- Holds the brass elbow that feeds a washer's flexible spout, beside the pump housing.
- Datum: the housing's flat vertical side, and the top face of the elbow's 26 mm square body.
- The elbow's M20 neck points up, its axis 26 mm from the housing. It is clamped by a nut 30 mm across flats and 10 mm high, on a neck 16 mm long.
- The housing has two M4 screws, 22 mm apart, 28 mm above the body's top face.
- Aiming the spout pushes its end down with about 10 N, 325 mm from the neck's axis, measured parallel to the housing's side.
- A spanner must reach the nut.
- Sits in or just above water-based cleaner. Annual quantity 10,000.

The neck is vertical and the housing's side is vertical, so the part is an angle: a shelf for the elbow and an upright for the screws. It is stamped in a progressive die from 1.9 mm DC01, with one bend, and powder coated.

The shelf is 40 mm wide and 44 mm long, with a 20.5 mm hole 26 mm from the housing. The nut is 34.6 mm over its corners, so it bears fully on the shelf and clears the bend by almost 5 mm. Sheet and nut together take 11.9 mm of the 16 mm neck.

10 N at 325 mm twists the shelf with 3.3 N m. By 3T/bt² that is 68 N/mm², which mild steel takes easily.

The upright is 38 mm high. The screw heads lie 12 mm above the nut, so they don't foul the spanner.

CAD program (OpenSCAD, mm):

```openscad
// Elbow seat.

$fn = 96;

THICK = 1.9;
BEND_R = 2;
M4_HOLE = 4.5;
HOUSING_W = 140;
ELBOW_X = 96;
SEAT_W = 40;
SEAT_L = 44;
SEAT_H = 38;
SEAT_HOLE = 20.5;
SEAT_SCREW_H = 28;
SEAT_SCREW_PITCH = 22;
SEAT_R = 6;
SEAT_HOLE_Y = HOUSING_W / 2 - ELBOW_X;
eps = 0.01;

// The points of a quarter circle from one angle to another.
function arc(centre, r, start, end) = [
    for (i = [0 : $fn / 4])
        let (a = start + (end - start) * i / ($fn / 4))
            centre + r * [cos(a), sin(a)]
];

// A length of bent sheet, centred along x.
module bent(width) {
    outer_r = BEND_R + THICK;
    bend_c = [-outer_r, outer_r];
    rotate([90, 0, 90])
        linear_extrude(width, center = true)
            polygon(concat(
                [[-SEAT_L, 0]],
                arc(bend_c, outer_r, 270, 360),
                [[0, SEAT_H], [-THICK, SEAT_H]],
                arc(bend_c, BEND_R, 360, 270),
                [[-SEAT_L, THICK]]
            ));
}

// The outline of one wall, with rounded corners at its free end.
module wall_outline(width, length, r) {
    polygon(concat(
        [[width / 2, -eps]],
        arc([width / 2 - r, length - r], r, 0, 90),
        arc([r - width / 2, length - r], r, 90, 180),
        [[-width / 2, -eps]]
    ));
}

// A stamped piece of one bend along x, with rounded corners.
module angle(width, base_r, flange_r) {
    intersection() {
        bent(width);
        translate([0, 0, -eps])
            linear_extrude(SEAT_H + 2 * eps)
                mirror([0, 1]) wall_outline(width, SEAT_L, base_r);
        translate([0, eps, 0])
            rotate([90, 0, 0])
                linear_extrude(SEAT_L + 2 * eps)
                    wall_outline(width, SEAT_H, flange_r);
    }
}

// A round hole through one wall of the piece.
module punch(d, reach = 2 * THICK) {
    cylinder(d = d, h = 2 * reach, center = true);
}

difference() {
    angle(SEAT_W, SEAT_R, SEAT_R);
    translate([0, SEAT_HOLE_Y, 0]) punch(SEAT_HOLE);
    for (side = [-1, 1])
        translate([side * SEAT_SCREW_PITCH / 2, 0, SEAT_SCREW_H])
            rotate([90, 0, 0]) punch(M4_HOLE);
}
```
